- Joins the turning side of a hollow gear reducer to an arm link, in a robot's shoulder. It also holds the tube through which the joint's wires run.
- Datum: the reducer's output face, on the axis.
- Reducer: bore 50, outside 68, six M5 threads on a circle of 59, and on the same circle, midway between two threads, a locating hole of 5.1, 4 deep. In its bore, parts that turn against this one begin 2 below the datum.
- Link: recess 68 across and 1.5 deep, with matching holes. Its screws pass through this part into the reducer.
- Fixed screw heads round the reducer stand 2 above the datum. The link sweeps over them and must clear them by 1 or more.
- Wire tube: outside 14.965, bore 13. It comes from the reducer's side and must be held at a fixed depth.
- Nylon bush round the wires: outside 12.9, bore 12. It goes in from the link's side, and lines the tube and this part as far as this part's face in the link.
- Torque: 82 Nm at most, both ways.
- 80 a year.

Everything but the small holes is concentric, so I turn it from 6061-T6 bar and anodise it.

The disc is 68 across and 5 thick. Of that, 1.5 sinks into the link, so the link runs 3.5 above the reducer's face and clears the screw heads by 1.5. A spigot of 50, 1.2 high, centres the flange in the reducer and stays 0.8 clear of the parts that turn inside. Its rim centres the link. Both have 0.04 of clearance.

Friction carries the torque. With a friction of 0.15, six screws on a circle of 59 must each clamp with 82 / (6 × 0.15 × 0.0295) = 3.1 kN, which an M5 gives with room to spare. They pass through holes of 5.5.

A hole reamed to 4.99 takes a pressed dowel of 5. It only sets the angle, so 2 of metal outside it is enough.

The tube is bonded into a bore of 15, 3.4 deep from the rear, and stops on a shoulder. The shoulder's hole is 13, like the tube's bore, so the bush passes through both and keeps the wires off the shoulder's sharp front edge.

The part in FreeCAD (millimetres):

```python
"""Shoulder output flange. z = 0 is its face in the link, and z points to the link; the datum, the reducer's output face, is at z = -5."""

import math
import FreeCAD as App
import Part
from FreeCAD import Vector

SLIP = 0.04
LEAD_IN = 0.4
DOWEL_PRESS = 0.01
CLEARANCE = {2.5: 2.9, 3: 3.4, 3.5: 3.9, 4: 4.5, 5: 5.5, 6: 6.6, 8: 9}

FLANGE = 5
SLEEVE_END = -2.8
SLEEVE = 15
OUT = 68
PITCH = 50
OUT_BOLT = 5
OUT_BOLTS = 6
OUT_CIRCLE = 59
DOWEL = 5


def circle_of(d, count, start=0):
    return [(d / 2 * math.cos(a), d / 2 * math.sin(a)) for a in (math.radians(start + 360 * k / count) for k in range(count))]


def turn(profile):
    """Revolves corners (diameter, z) or (diameter, z, chamfer) about z."""
    spots, corners = [Vector(c[0] / 2, 0, c[1]) for c in profile], []
    for k, (at, corner) in enumerate(zip(spots, profile)):
        if len(corner) > 2:
            for other in (spots[k - 1], spots[(k + 1) % len(spots)]):
                corners.append(at + (other - at).normalize() * corner[2])
        else:
            corners.append(at)
    face = Part.Face(Part.makePolygon(corners + corners[:1]))
    return face.revolve(Vector(0, 0, 0), Vector(0, 0, 1), 360)


def drill(shape, spots, d, depth):
    """Holes down into the face at z = 0."""
    for x, y in spots:
        shape = shape.cut(Part.makeCylinder(d / 2, depth, Vector(x, y, -depth)))
    return shape


output_holes = circle_of(OUT_CIRCLE, OUT_BOLTS, 180 / OUT_BOLTS)
dowel_hole = [(OUT_CIRCLE / 2, 0)]

flange = turn([(20, 0, LEAD_IN), (OUT - SLIP, 0, LEAD_IN), (OUT - SLIP, -FLANGE), (PITCH - SLIP, -FLANGE), (PITCH - SLIP, -FLANGE - 1.2, 0.3), (SLEEVE, -FLANGE - 1.2, 0.3),
               (SLEEVE, SLEEVE_END), (SLEEVE - 2, SLEEVE_END), (SLEEVE - 2, -2), (20, -2)])
flange = drill(flange, output_holes, CLEARANCE[OUT_BOLT], FLANGE)
flange = drill(flange, dowel_hole, DOWEL - DOWEL_PRESS, FLANGE)

result = flange
Part.show(result)
```
